Cables rise from a machine table to the gantry in front of a column, and a cover has to hide and protect them. This is its front; separate side sheets are welded to its edges.

Datum: the column's front face and the table top.
- The column is 90 mm wide. Its foot reaches 25 mm forward and is 16 mm high.
- The cables come through a grommet 56 mm across, centred 56 mm ahead of the column and 13 mm to one side of its middle.
- An earth screw in the table, 30 mm to the other side of the middle, reaches 88 mm ahead.
- The gantry beam's underside is 500 mm up, and its end stands 11 mm ahead of the column. The cables leave upward in front of that end.
- The cover should take as little of the table as possible.

300 a year, white, indoors.

The column's foot pushes the grommet forward, so a straight cover would have to stand about 100 mm out over its whole height. Only the bottom needs that depth. I therefore fold the sheet twice: it stands 101 mm ahead of the column up to a height of 71 mm, slopes back, and from 112 mm upward stands only 56 mm ahead.

Inside, the toe clears the grommet's rim by more than 15 mm and the earth screw by 11 mm. The upper part keeps 54 mm of depth for the cables.

The sheet is as wide as the column, 90 mm, so the side sheets can run straight back along the column's flanks. It starts 1 mm above the table, so it doesn't scrape, and ends 5 mm under the beam with an open top.

It is 1.52 mm DC01, laser cut and folded, then welded and powder coated. Nothing but a knock loads it.

The part in OpenSCAD (millimetres):

```openscad
// Duct front. The column's front face is at y = 333, with y running back, the table top at z = 655, and the column's middle at x = 0.

$fn = 96;

SHEET = 1.52;
BEND_R = 2;
COLUMN = 90;
DUCT_Y = 277;
DUCT_TOE_Y = 232;
DUCT_Z = [656, 726, 767, 1150];

DUCT_FRONT = [[DUCT_Y, DUCT_Z[3]], [DUCT_Y, DUCT_Z[2]], [DUCT_TOE_Y, DUCT_Z[1]], [DUCT_TOE_Y, DUCT_Z[0]]];

function way(a, b) = (b - a) / norm(b - a);
function left(w) = [-w.y, w.x];

// One face of a folded sheet, at a distance to the left of the points.
function face(points, distance, thickness, radius) =
    let (last = len(points) - 1)
    [
        points[0] + distance * left(way(points[0], points[1])),
        for (i = [1 : last - 1])
            let (
                a = way(points[i - 1], points[i]),
                b = way(points[i], points[i + 1]),
                turn = atan2(cross(a, b), a * b),
                start = atan2(left(a).y, left(a).x),
                // both faces bend about the same centre
                side = turn > 0 ? radius + thickness : -radius,
                centre = points[i] + (left(a) + left(b)) * side / (1 + a * b),
                steps = ceil($fn * abs(turn) / 360)
            )
            for (k = [0 : steps])
                let (t = start + turn * k / steps)
                centre + (distance - side) * [cos(t), sin(t)],
        points[last] + distance * left(way(points[last - 1], points[last]))
    ];

// The section of a folded sheet; the metal lies to the left of the points.
module folded(points, thickness, radius = BEND_R) {
    near = face(points, 0, thickness, radius);
    far = face(points, thickness, thickness, radius);
    polygon(concat(near, [for (i = [len(far) - 1 : -1 : 0]) far[i]]));
}

// Extrudes a sketch drawn in y and z.
module along_x(x0, x1) {
    translate([x0, 0, 0])
        rotate([90, 0, 90])
            linear_extrude(height = x1 - x0)
                children();
}

along_x(-COLUMN / 2, COLUMN / 2)
    folded(DUCT_FRONT, SHEET);
```
